Together with a mating half pushed in crosswise from behind, this part makes the pin that ties a toy gripper's jaw, frame and link, in that order from the front. The layers are 2 mm thick each, with 8 mm holes in jaw and link and a wider slot in the frame, and the pin must turn freely with 0.3 mm of end play. The mating half is a 2 mm plate on the same centre line. Taking the underside of its head, which rests behind the link, as datum, its body reaches 2.15 mm forward before it forks, and it has a notch 2.1 mm wide whose floor is 7.5 mm behind the datum, for a latch. At the hardest pull the link tugs with 26 N, 4.1 mm behind the jaw; the halves go together by hand, and 40,000 of these are used a year.

The pull is offset by 4.1 mm, so it tries to tip the pin and pry the halves apart. This head reaches 5.75 mm from the centre and the crosswise one 1 mm, which makes 26 × 4.1 / 6.75 = 16 N. Two barbs with 0.35 mm of bite on a 2 mm plate, at about 30 MPa, hold some 40 N.

The part is laser-cut from 2 mm plywood, with the grain along two sprung arms. These taper from 1.6 to 1.2 mm, so that they bend evenly. Ramps at their tips spread them over the other half until the barbs drop into its notch.

The shank is 7.44 mm wide, which is 7.7 mm over its corners, 0.3 mm less than the hole. Head to datum is 6.3 mm, for 6 mm of layers. The slit is 2.1 mm wide and runs 4.15 mm forward of the datum, well clear of the mating half's body. The price is arms that stand 10 mm out behind.

CAD program (build123d, mm):

```python
"""Long pin half."""

from math import copysign, radians, sqrt, tan
from build123d import *

sheet = 2  # as gauged: sheets are graded into lots within 0.03, and every slit, slot and grip follows the lot's thickness
end_play = 0.3  # of every pin over its layers, which is also the room past its barbs
pin_play = 0.3  # over the corners of a pin's shank
slit_play = 0.1  # of a pin half in the other's slit
small_radius = 0.5
pin_hole = 8
pin_bite = 0.35
barb_length, barb_land, barb_angle = 2.5, 1, 25
head_width = 11.5
head_height, head_radius = 3, 0.8
arm_root_width, arm_tip_width = 1.6, 1.2  # a front half's two sprung arms taper, so that they bend evenly
arm_knee = 0.5  # the shank narrows to the arms within this much either side of the rear head's underside
latch_height = 7.5  # from the rear head's underside to the notch that the barbs drop into
shank_width = sqrt((pin_hole - pin_play) ** 2 - sheet**2)
slit_width = sheet + slit_play
long_grip = 3 * sheet + end_play
pin_end = latch_height + barb_length


def outline(corners):
    """A face through corners (x, y, radius), each rounded by its radius."""
    with BuildSketch() as shape:
        with BuildLine():
            Polyline([(x, y) for x, y, _ in corners], close=True)
        make_face()
        for x, y, radius in corners:
            if radius:
                fillet(shape.vertices().sort_by_distance((x, y, 0))[0], radius)
    return shape.sketch


def symmetric(corners):
    """The corners of a right half, followed by those of the left half."""
    return corners + [(-x, y, radius) for x, y, radius in reversed(corners)]


def barb(edge, crest, y):
    """The corners of a barb: a square catch from edge to crest at y, a land, and a ramp back to its tip."""
    ramp = copysign((barb_length - barb_land) * tan(radians(barb_angle)), edge - crest)
    return [(edge, y, 0), (crest, y, 0), (crest, y + barb_land, 0), (crest + ramp, y + barb_length, 0)]


grip = long_grip

slit, slit_radius = slit_width / 2, sheet / 2
edge = outline(symmetric([
    (head_width / 2, -grip - head_height, head_radius),
    (head_width / 2, -grip, 0),
    (shank_width / 2, -grip, 0),
    (shank_width / 2, -arm_knee, 0),
    (slit + arm_root_width, arm_knee, sheet),
    (slit + arm_tip_width, pin_end, small_radius),
    *reversed(barb(slit, sheet / 2 - pin_bite, latch_height)),
    (slit, -grip / 2 - slit_radius, slit_radius),
]))
with BuildPart() as half:
    extrude(edge, amount=sheet)

result = half.part
```
